Along the front and the rear of a wafer grinder's stand, this rail carries the edge of the hood and of the wet deck tray. It rests on leg caps 60 mm below its top face with 890 mm clear between them, and meets 60 mm square rails at the corners of a frame 1,190 mm long outside; from the frame's outer face, the cabinet skin's flange covers the first 25 mm of the top, the tray's rim follows, and the tray's wall hangs 63 mm in. The hood is screwed down at ±550 mm from mid-length, 12 mm in, and the tray at ±170 mm, 48 mm in; the rail takes at most half of a hood of up to 120 kg, must keep a foam gasket squeezed by 1 mm along its length, may get wet, and is needed 80 times a year.

What matters here is a flat, unbroken support under the gasket. Half the hood is 600 N. Spread over 890 mm, it sags a 60 × 60 × 6 mm tube by 5 × 600 × 890³ / (384 × 210,000 × 587,000) = 0.04 mm, little against 1 mm of squeeze. The 60 mm width carries the skin's flange and the tray's rim side by side, and leaves 3 mm to the tray's wall.

Both ends are mitred at 45°, so the rail is 1,190 mm long outside and 1,070 mm inside. With square ends, one pair of tubes would stand open at the corners.

Once the frame is welded, nobody can reach a nut inside. The threads are therefore cut in the 6 mm wall: two M6 for the hood and two M5 for the tray. S235 tube is sawn, drilled in a jig, welded and coated with the stand, and the threads are masked.

CAD program (build123d, mm):

```python
"""Long top rail. The origin is the tube's middle at mid-length; the frame's outer face lies at y = -30, the top at z = 30."""

from build123d import *

WIDTH, DEPTH = 1200, 800
SCREW_INSET = 17
DECK_SCREWS = (-550, 550)
SHORT_SCREWS = (-200, 200)
STAND_GAP = 5  # from the skin's face
TOP_TUBE = (60, 60, 6)
STAND_X = WIDTH / 2 - STAND_GAP
STAND_Y = DEPTH / 2 - STAND_GAP
TRAY_SCREWS, TRAY_SCREW_Y = (-170, 170), 347
TOP_EARTH = 15
DOWN = (Align.CENTER, Align.CENTER, Align.MAX)
PZ = (0, 0, 1)


def on(points, way=PZ):
    """Places on a face, their z pointing out of it."""
    return [Location(Plane(point, z_dir=way)) for point in points]


def drilled(points, way, diameter, depth, point=False):
    """Holes into the face that looks toward way; a blind one ends in the drill's point."""
    with Locations(*on(points, way)):
        Cylinder(diameter / 2, depth, align=DOWN, mode=Mode.SUBTRACT)
        if point:
            with Locations((0, 0, -depth)):
                Cone(0, diameter / 2, 0.3 * diameter, align=DOWN, mode=Mode.SUBTRACT)


def profile(points, plane=Plane.XZ):
    with BuildSketch(plane) as outline:
        with BuildLine():
            Polyline(*points, close=True)
        make_face()
    return outline.sketch


def hollow_section(size, plane):
    width, height, wall = size
    with BuildSketch(plane) as section:
        RectangleRounded(width, height, 1.5 * wall)
        RectangleRounded(width - 2 * wall, height - 2 * wall, 0.5 * wall, mode=Mode.SUBTRACT)
    return section.sketch


long = True

half, side = STAND_X if long else STAND_Y, TOP_TUBE[0] / 2
with BuildPart() as rail:
    extrude(hollow_section(TOP_TUBE, Plane.YZ), half, both=True)
    extrude(profile([(-half, -side), (half, -side), (half - 2 * side, side), (2 * side - half, side)], Plane.XY), 2 * side, both=True, mode=Mode.INTERSECT)  # mitres
    drilled([(x, SCREW_INSET - STAND_GAP - side, side) for x in (DECK_SCREWS if long else SHORT_SCREWS)], PZ, 6, TOP_TUBE[2])
    if long:
        drilled([(x, STAND_Y - side - TRAY_SCREW_Y, side) for x in TRAY_SCREWS], PZ, 5, TOP_TUBE[2])
    else:
        drilled([(0, TOP_EARTH, side)], PZ, 5, TOP_TUBE[2])

result = rail.part
```
